A tray of eight battery blocks needs a lid that lets a connector pass over it. Datum: x from the tray's centre, y from its rear, z from its underside.

- The tray's walls are 93 mm apart inside, with 3.3 mm holes at y 40, 245 and 530, z 108.5.
- The blocks' tops are at z 102. Live tabs and their receptacles stand up to z 109.1 between x 22.8 and 41 on both sides; a fuse reaches z 113.5 at x 23 to 35.
- One of the module's leads, 5 mm thick, runs back over the receptacles at x -35.5, y 52 to 555, and reaches z 114.2. Insulating film 0.5 mm thick is glued under the lid over the tabs.
- The case's socket, 37 mm wide and centred, comes down to z 106.1 along the lid.
- The case's roof allows z 117.
- A catch under the lid has a pad and barb, 11 mm wide, x 34, y 312 to 371, which must come up through it. Its fixing holes are at y 387 and 397.
- The tray's front wall starts at y 570.
- 16,000 a year, indoors.

The centre has to be low for the socket and the shoulders high for the tabs, all along the length. That is one constant section, so the lid is roll formed from 1 mm galvanised DX51D, with its holes punched in the coil first, and cut to 566.5 mm.

The channel is 42 mm wide inside, 2.5 mm a side round the socket. Its floor lies 0.8 mm over the blocks and 2.3 mm under the socket. The shoulders' undersides at z 115 clear the fuse by 1.5 mm, the receptacles by nearly 6 mm and the lead by 0.8 mm. The film takes 0.5 mm of each, which leaves the lead 0.3 mm, so the shoulders can't come any lower. A module put in upside down would have no channel at the top, so the socket blocks it.

Lips 13 mm deep fit inside the tray's walls and take the rivets. The catch's window is 12.4 x 60 mm, 0.7 mm clear at each side. One shoulder has a 10 x 3 mm slot.

The part in FreeCAD (millimetres):

```python
"""Lid."""

import FreeCAD as App
import Part
from FreeCAD import Vector

RIVET_HOLE = 3.3
MOD_W, MOD_H, MOD_L, MOD_T = 95, 116, 571, 1.0
BLOCK_H = 101
CHANNEL_W, CHANNEL_Z, LIP = 44, MOD_T + BLOCK_H + 0.8, 13  # the lid's channel passes 2.3 under the bay socket
LID_Y = (3, MOD_L - 1.5)
LID_RIVET_Y = (40, 245, 530)
LID_RIVET_Z = 108.5
SLOT = (10, 3)
LID_SLOT_AT = (-39, 524)
SHOULDER_X = 34
CATCH_Y = 381
CATCH_RIVET_Y = (6, 16)
PAD_FRONT = -10
BARB_REAR = -69
BARB_W = 11
SIDES = (1, -1)


def edges_along_y(shape):
    return [e for e in shape.Edges if abs(e.tangentAt(e.FirstParameter).y) > 0.999]


lip, top, wall, floor = MOD_W / 2 - MOD_T, MOD_H, CHANNEL_W / 2, CHANNEL_Z
half = [
    (wall - MOD_T, floor + MOD_T),
    (wall - MOD_T, top),
    (lip, top),
    (lip, top - LIP),
    (lip - MOD_T, top - LIP),
    (lip - MOD_T, top - MOD_T),
    (wall, top - MOD_T),
    (wall, floor),
]

# folded sheet: inside of the bends first, then the outside
outline = half + [(-x, z) for x, z in half[::-1]]
profile = Part.makePolygon([Vector(x, LID_Y[0], z) for x, z in outline + outline[:1]])
lid = Part.Face(profile).extrude(Vector(0, LID_Y[1] - LID_Y[0], 0))
inside = [e for e in edges_along_y(lid) if top - LIP + 0.1 < e.CenterOfMass.z < top - 0.1]
lid = lid.makeFillet(MOD_T, inside)
outside = [
    e
    for e in edges_along_y(lid)
    if e.CenterOfMass.z > top - 0.01 or e.CenterOfMass.z < floor + 0.01
]
# each flat top also ends at the bends' outer corners only
lid = lid.makeFillet(2 * MOD_T, outside)

# rivet holes in the lips
cuts = [
    Part.makeCylinder(RIVET_HOLE / 2, 4, Vector(s * MOD_W / 2, y, LID_RIVET_Z), Vector(-s, 0, 0))
    for s in SIDES
    for y in LID_RIVET_Y
]

# rivet holes for the catch
for y in CATCH_RIVET_Y:
    cuts.append(
        Part.makeCylinder(RIVET_HOLE / 2, 4, Vector(SHOULDER_X, CATCH_Y + y, MOD_H), Vector(0, 0, -1))
    )

# slot, and opening for the catch
rear, front = CATCH_Y + BARB_REAR - 0.3, CATCH_Y + PAD_FRONT + 0.7
x, y = LID_SLOT_AT
r = SLOT[1] / 2
h = SLOT[0] / 2 - r
a, b = Vector(x + r, y - h, MOD_H), Vector(x + r, y + h, MOD_H)
c, d = Vector(x - r, y + h, MOD_H), Vector(x - r, y - h, MOD_H)
slot = Part.Wire([
    Part.LineSegment(a, b).toShape(),
    Part.Arc(b, Vector(x, y + h + r, MOD_H), c).toShape(),
    Part.LineSegment(c, d).toShape(),
    Part.Arc(d, Vector(x, y - h - r, MOD_H), a).toShape(),
])
cuts.append(Part.Face(slot).extrude(Vector(0, 0, LID_RIVET_Z - MOD_H)))

opening_w = BARB_W + 2 * 0.7
cuts.append(
    Part.makeBox(
        opening_w,
        front - rear,
        MOD_H - LID_RIVET_Z,
        Vector(SHOULDER_X - opening_w / 2, rear, LID_RIVET_Z),
    )
)

result = lid.cut(cuts)
Part.show(result)
```
